The end output of a block-system gear motor holds a cross axle, 4.78 mm across with arms 1.8 thick, that passes right through the arm, from the standing plane to 16 mm above it, and is pushed in by hand with up to 30 N. A zinc idler with 12 teeth (module 0.6, shift +0.25), 10.72 mm away and with teeth from 5.9 to 9.4 mm above the standing plane, drives it at 1/1.92 of its own speed; the bushes have a 6.9 mm bore with the top face at 2.3 and an 8.5 mm bore from 11.55 to 14.5, and between 9.9 and 12.8 another wheel's teeth sweep past 5.9 mm from the axis. The part must stand 0.14 N m at stall and 1,300 rpm both ways in grease, and the yearly need is 100,000.

Stall decides the teeth. A ratio of 1.92 gives 23 teeth on a 6.9 mm pitch radius, so 0.14 N m makes 20 N. Over a 3.5 mm face of module 0.6 that is about 30 MPa at the root, which acetal stands. It also slides well in a bush, so the whole part is one moulding.

A ring groove 2.2 mm deep, cut in from below, ends 1.3 mm under the wheel's upper face. The thrust collar stands right over it, so 3.3 mm of acetal is left where the wheel joins the hub, and it will sink a little. At 2% shrinkage that takes about 0.07 mm off the thrust face, which only adds to the float there; the teeth stand outside it on a 1.2 mm rim.

Above the teeth the hub narrows to a thrust face 10 mm across at 11.4, which stays 0.9 mm clear of the passing wheel. A 7.6 mm shoulder at 2.45 takes the push from above. Each stop has 0.15 mm of float.

The 4.8 mm socket runs right through, with lead-ins at both ends and ribs that close it to 4.73 mm to hold the axle. Its upper mouth lies in a recess 0.6 mm deep.

The part in build123d (millimetres):

```python
"""Outer output."""

import math
from build123d import *

GRID = 8
PIN_CBORE_D = 6.2
AXLE_D = 4.8  # at the socket's waist; the axle itself is 4.78 x 1.8
AXLE_SLOT = 1.85
DRAFT = 0.6
LEAD_IN = 0.3
GAP = 0.1
OUTER_WHEEL = (0.6, 23, 0.15, 0.04)
PRESSURE_ANGLE = 20
MID_LEVEL = (5.9, 9.4)
WEB = 1.3
WEB_FILLET = 0.4
RIM = 1.2  # under the roots of the teeth


def involute(angle):
    return math.tan(angle) - angle


ARM_H = 2 * GRID
HUB_D = 8.3
HUB_FOOT = 0.2
HUB_TOP = ARM_H - HUB_FOOT
HUB_RECESS_DEPTH = 0.6  # round the outer socket
SOCKET_LEAD_IN, SOCKET_MOUTH_D = 0.8, 4.2
SOCKET_CORNER_R, SOCKET_DRAFT = 0.4, 0.2
GRIP_D, GRIP_RIB_R, GRIP_RIB_L = 4.73, 0.4, 3  # at each level four ribs pinch the axle's arms by 0.05 and hold it with about 6 N
GRIP_LEVELS = (GRID / 2, ARM_H - GRID / 2)  # for an axle from either side
JOURNAL_D = 6.7  # lower end
SHOULDER_D, SHOULDER_Z = 7.6, 2.45
THRUST_D, THRUST_Z = 10, 11.4


def level(z):
    return Plane.XY.offset(z)


def rod(at, d, z0, z1, taper=0):
    """Round boss or hole from z0 to z1, d across at z0."""
    with BuildPart() as round_body:
        with BuildSketch(level(z0)), Locations(at):
            Circle(d / 2)
        extrude(amount=z1 - z0, taper=taper)
    return round_body.part


def rectangle(x0, x1, y0, y1):
    return [(x0, y0), (x1, y0), (x1, y1), (x0, y1)]


def root_r(gear):
    module, teeth, shift, _ = gear
    return module * (teeth / 2 - 1.25 + shift)


def tip_r(gear):
    module, teeth, shift, _ = gear
    return module * (teeth / 2 + 1 + shift)


def toothed(gear, z, inset=0):
    """Outline of an involute spur gear at height z, with a tooth on +x; inset draws it in for draft."""
    module, teeth, shift, thinning = gear
    alpha = math.radians(PRESSURE_ANGLE)
    pitch, root, tip = module * teeth / 2, root_r(gear) - inset, tip_r(gear) - inset
    base = pitch * math.cos(alpha)
    thick = module * (math.pi / 2 + 2 * shift * math.tan(alpha)) - thinning - 2 * inset / math.cos(alpha)
    foot = root + module / 4  # the mate's tips stay above the round root
    start = max(base, foot)

    def point(r, side, k):
        roll = math.acos(min(base / r, 1))
        turn = 2 * math.pi * k / teeth + side * (thick / (2 * pitch) + involute(alpha) - involute(roll))
        return r * math.cos(turn), r * math.sin(turn)

    with BuildSketch(level(z)) as outline:
        with BuildLine():
            for k in range(teeth):
                for side in (-1, 1):
                    Spline(*[point(start + (tip - start) * f, side, k) for f in (0, 0.15, 0.5, 1)])
                    if start > foot:
                        Line(point(foot, side, k), point(start, side, k))
                RadiusArc(point(tip, -1, k), point(tip, 1, k), -tip)
                ThreePointArc(point(foot, 1, k), point(root, 0, k + 0.5), point(foot, -1, k + 1))
        make_face()
    return outline.sketch


def coring(inner, outer, mouth, floor, hub_r=WEB_FILLET):
    """Ring groove between hub and rim that leaves the web."""
    with BuildPart() as groove:
        with BuildSketch(Plane.XZ) as section:
            Polygon(*rectangle(inner, outer, *sorted((mouth, floor))), align=None)
            fillet(section.vertices().sort_by_distance((outer, floor))[0], WEB_FILLET)
            fillet(section.vertices().sort_by_distance((inner, floor))[0], hub_r)
        revolve(axis=Axis.Z)
    return groove.part


def output_hub(top):
    """Both journals of an output, with the shoulder that stands on the lower bush."""
    with BuildPart() as hub:
        add(rod((0, 0), JOURNAL_D, HUB_FOOT, SHOULDER_Z))
        add(rod((0, 0), SHOULDER_D, SHOULDER_Z, MID_LEVEL[0], taper=-DRAFT))
        add(rod((0, 0), HUB_D, MID_LEVEL[0], top))
        chamfer(hub.edges().group_by(Axis.Z)[0], LEAD_IN)
        fillet(hub.edges().group_by(Axis.Z)[-1], LEAD_IN)
    return hub.part


def axle_socket(mouth):
    """Socket for the block system's cross axle, right through, with a lead-in at each end and ribs that grip."""
    with BuildPart() as rib:
        with BuildSketch(Plane.XZ):
            with BuildLine():
                ThreePointArc((0, -GRIP_RIB_L / 2), (GRIP_RIB_R, 0), (0, GRIP_RIB_L / 2))
                Line((0, GRIP_RIB_L / 2), (0, -GRIP_RIB_L / 2))
            make_face()
        revolve(axis=Axis.Z)
    with BuildPart() as socket:
        with BuildSketch(level(ARM_H / 2)) as cross:
            Rectangle(AXLE_D + 1, AXLE_SLOT)
            Rectangle(AXLE_SLOT, AXLE_D + 1)
            fillet([v for v in cross.vertices() if math.hypot(v.X, v.Y) < AXLE_SLOT], SOCKET_CORNER_R)
            Circle(AXLE_D / 2, mode=Mode.INTERSECT)
        extrude(amount=ARM_H / 2, both=True, taper=-SOCKET_DRAFT)
        with Locations(*[(0, 0, z) for z in GRIP_LEVELS]), PolarLocations(GRIP_D / 2 + GRIP_RIB_R, 4):
            add(rib.part, mode=Mode.SUBTRACT)
        add(rod((0, 0), SOCKET_MOUTH_D, mouth, mouth - SOCKET_LEAD_IN, taper=45))
        add(rod((0, 0), SOCKET_MOUTH_D, HUB_FOOT, HUB_FOOT + SOCKET_LEAD_IN, taper=45))
    return socket.part


recess = HUB_TOP - HUB_RECESS_DEPTH
with BuildPart() as output:
    add(output_hub(HUB_TOP))
    add(rod((0, 0), PIN_CBORE_D, recess, HUB_TOP), mode=Mode.SUBTRACT)
    extrude(toothed(OUTER_WHEEL, MID_LEVEL[0]), amount=MID_LEVEL[1] - MID_LEVEL[0])
    add(coring(SHOULDER_D / 2 + GAP, root_r(OUTER_WHEEL) - RIM, MID_LEVEL[0], MID_LEVEL[1] - WEB), mode=Mode.SUBTRACT)
    add(rod((0, 0), THRUST_D, THRUST_Z, MID_LEVEL[1], taper=-DRAFT))
    add(axle_socket(recess), mode=Mode.SUBTRACT)

result = output.part
```
